This part closes the top of an indoor 10 kV switch cubicle, 750 mm wide and 800 mm deep, and lies on the upper edges of its 2 mm side and back sheets. If an arc burns in the cable room below, its gas comes up through 0.20 m² of slots in an inner deck and must leave through the top without being throttled further, under a thin flap that covers 680 mm of the width, centred, from 220 to 660 mm behind the front edge, and is held only along its front 20 mm, so that it opens toward the rear. In normal service the flap is shut and warm air must still escape, yet no 12 mm test finger may enter; 120 are needed a year.

Two outlets are asked for: a large one for an arc, normally shut, and a small one for heat, always open. Both are cut in one flat 2 mm S235 sheet of 750 x 800 mm, laser-cut, welded to the cubicle and powder-coated.

The arc opening is 640 x 380 mm, or 0.24 m². That is more than the 0.20 m² through which the gas arrives, so the top is not the bottleneck. It starts 260 mm behind the front edge, and the flap laps it by 20 mm at the sides and rear and by 40 mm in front, where the flap is fixed. How it behaves in a real arc needs a type test.

Behind the flap lies a row of 19 slots, each 10 x 90 mm. They begin 20 mm behind its edge, so it never covers them, and their 10 mm width stops the test finger.

The model, in OpenSCAD:

```openscad
// MV top.

$fn = 96;

CASE_T = 2;
MV_W = 750;
MV_D = 800;
ARC_VENT = [640, 380];
ARC_VENT_Y = 50;

module rounded_rect(size, r) {
    offset(r = r)
        square([size[0] - 2 * r, size[1] - 2 * r], center = true);
}

// A slot along y; length is between the centres of its ends.
module slot(length, w) {
    hull()
        for (y = [-length / 2, length / 2])
            translate([0, y])
                circle(d = w);
}

// The slots at the rear let out heat.
module case_top(w, d) {
    difference() {
        square([w, d], center = true);
        for (x = [-270:30:270])
            translate([x, d / 2 - 75])
                slot(80, 10);
    }
}

translate([0, 0, -CASE_T])
    linear_extrude(height = CASE_T)
        difference() {
            case_top(MV_W, MV_D);
            translate([0, ARC_VENT_Y])
                rounded_rect(ARC_VENT, 10);
        }
```
